A small servo needs its lower lid, 20,000 times a year. The lid closes the case under the circuit board and takes the heads of the screws that clamp the whole case together.

Take the joint with the band above as z=0, origin mid-body, in mm. The band is 35x15 outside, corner radius 1, with a recess of 33.2x13.2, corner radius 1.6, 0.8 deep. Four screws of 1.6x20, heads 3 across and 1.33 high, go up at (±15.2, ±5.2) into blind holes that end at z=17.7. The heads must not stand proud.

The board, 24.6x12.6, has its underside at z=−2.8 and hangs on soldered terminals that must not be strained; their tails reach z=−3.1. The lead's bushing needs an opening 5 wide, down to z=−0.7, at x=−17.5. There is 5 mm of room below the joint. Expect vibration and dust.

I make the lid a shallow PA6-GF30 moulding, 4.3 mm deep, with a 0.8 mm floor and 0.9 mm walls.

The screws set the corners. Their heads sit 2.9 mm below the joint, so the tips stop at z = 17.1, 0.6 mm short of the blind holes' ends. Each head bears on a solid corner that reaches up to the joint and passes the clamping force to the rim beside it, so the thin floor does not carry it. The heads end 0.07 mm inside the underside, and the corners round them are recessed by 0.8 mm.

Small L-shaped spigots at the four corners centre the lid in the band with 0.075 mm of play a side. They leave the long edges free for the board.

Four rests stand under the board's long edges, 0.25 mm below it. They catch the board if it is pushed down, but don't load its soldered terminals when the screws are tightened. The bushing's notch is open at the top.

CAD program (FreeCAD, mm):

```python
"""Bottom cover. Its underside lies on z = 0 here, so the joint with the band is at z = 4.3."""

import math

import FreeCAD as App
import Part
from FreeCAD import Vector

LENGTH, WIDTH, CORNER_R = 35, 15, 1
COVER_H, BAND_H = 4.3, 11
BAND_TOP = COVER_H + BAND_H
WALL = 0.9  # of the mouldings
DRAFT = 0.6
MOUTH_L, MOUTH_W, MOUTH_R = LENGTH - 2 * WALL, WIDTH - 2 * WALL, 1.6  # recess in the band, and the lid's own opening
SPIGOT_PLAY = 0.15
SCREW_PITCH_X, SCREW_PITCH_Y = 30.4, 10.4
SCREW_HOLE = 1.9
REGISTER_DEPTH = 0.8
RECESS, RECESS_H = 4.1, 0.8
FLOOR, HEAD_SEAT_Z, HEAD_SEAT_D = 0.8, 1.4, 3.2
MOTOR_L = 13
BOARD_L = 24.6
BOARD_T = 0.8
BOARD_TOP = BAND_TOP - MOTOR_L
BOARD_Z = BOARD_TOP - BOARD_T
REST_PLAY = 0.25
LEAD_Z = 5
NOTCH_W = 5
NOTCH_H = 2.8
SCREWS = [(i * SCREW_PITCH_X / 2, j * SCREW_PITCH_Y / 2) for i in (-1, 1) for j in (-1, 1)]


def rounded_rectangle(length, width, r, centre):
    """Wire parallel to XY, centred on centre."""
    arcs = []
    for k, (i, j) in enumerate([(1, 1), (-1, 1), (-1, -1), (1, -1)]):
        corner = centre + Vector(i * (length / 2 - r), j * (width / 2 - r), 0)
        circle = Part.Circle(corner, Vector(0, 0, 1), r)
        arcs.append(Part.ArcOfCircle(circle, k * math.pi / 2, (k + 1) * math.pi / 2))
    edges = []
    for k, arc in enumerate(arcs):
        edges.append(arc.toShape())
        edges.append(Part.LineSegment(arc.EndPoint, arcs[(k + 1) % 4].StartPoint).toShape())
    return Part.Wire(edges)


def tapered_block(length, width, r, z, height, taper):
    """Rounded block of full size at z, narrowing towards z + height."""
    inset = abs(height) * math.tan(math.radians(taper))
    wide = rounded_rectangle(length, width, r, Vector(0, 0, z))
    narrow = rounded_rectangle(length - 2 * inset, width - 2 * inset, r - inset, Vector(0, 0, z + height))
    return Part.makeLoft([wide, narrow], True, True)


def edges_at(shape, z):
    return [e for e in shape.Edges if abs(e.CenterOfMass.z - z) < 1e-4]


def corner_squares(reach, r):
    """Four squares that reach in past the case screws by reach, and out beyond the case."""
    x = SCREW_PITCH_X / 2 + 5 - reach
    y = SCREW_PITCH_Y / 2 + 5 - reach
    return Part.makeCompound([
        Part.Face(rounded_rectangle(10, 10, r, Vector(i * x, j * y, 0)))
        for i in (-1, 1) for j in (-1, 1)
    ])


def make_bottom_cover():
    reach = RECESS - (LENGTH - SCREW_PITCH_X) / 2

    room = tapered_block(MOUTH_L, MOUTH_W, MOUTH_R, COVER_H, FLOOR - COVER_H, DRAFT)
    room = room.makeFillet(0.3, edges_at(room, FLOOR))
    room = room.cut(corner_squares(reach + FLOOR, reach + FLOOR).extrude(Vector(0, 0, HEAD_SEAT_Z + FLOOR)))
    room = room.cut(corner_squares(reach + 0.1, reach).extrude(Vector(0, 0, COVER_H)))

    spigots = corner_squares(reach + 0.1, reach).extrude(Vector(0, 0, REGISTER_DEPTH - 0.15))
    spigots.translate(Vector(0, 0, COVER_H))
    spigots = spigots.common(
        tapered_block(MOUTH_L - SPIGOT_PLAY, MOUTH_W - SPIGOT_PLAY, MOUTH_R, COVER_H, REGISTER_DEPTH, 3))
    spigots = spigots.cut(corner_squares(SCREW_HOLE / 2 + 0.05, SCREW_HOLE / 2).extrude(Vector(0, 0, 2 * COVER_H)))

    cover = tapered_block(LENGTH, WIDTH, CORNER_R, COVER_H, -COVER_H, DRAFT)
    cover = cover.makeFillet(0.25, edges_at(cover, 0))
    cover = cover.cut(corner_squares(reach, reach).extrude(Vector(0, 0, RECESS_H)))
    cover = cover.cut(room)
    cover = cover.fuse(spigots).removeSplitter()
    for x, y in SCREWS:
        cover = cover.cut(Part.makeCylinder(SCREW_HOLE / 2, COVER_H, Vector(x, y, 0)))
        cover = cover.cut(Part.makeCylinder(HEAD_SEAT_D / 2, HEAD_SEAT_Z, Vector(x, y, 0)))
    # grommet notch
    cover = cover.cut(Part.makeBox(
        4 * WALL, NOTCH_W, NOTCH_H,
        Vector(-LENGTH / 2 - 2 * WALL, -NOTCH_W / 2, LEAD_Z - NOTCH_H / 2)))
    # rests under the board's long edges
    rests = [
        Part.makeBox(
            0.8, 1, BOARD_Z - FLOOR - REST_PLAY,
            Vector(i * BOARD_L / 4 - 0.4, j * (MOUTH_W - 0.8) / 2 - 0.5, FLOOR))
        for i in (-1, 1) for j in (-1, 1)
    ]
    return cover.multiFuse(rests).removeSplitter()


result = make_bottom_cover()
Part.show(result)
```
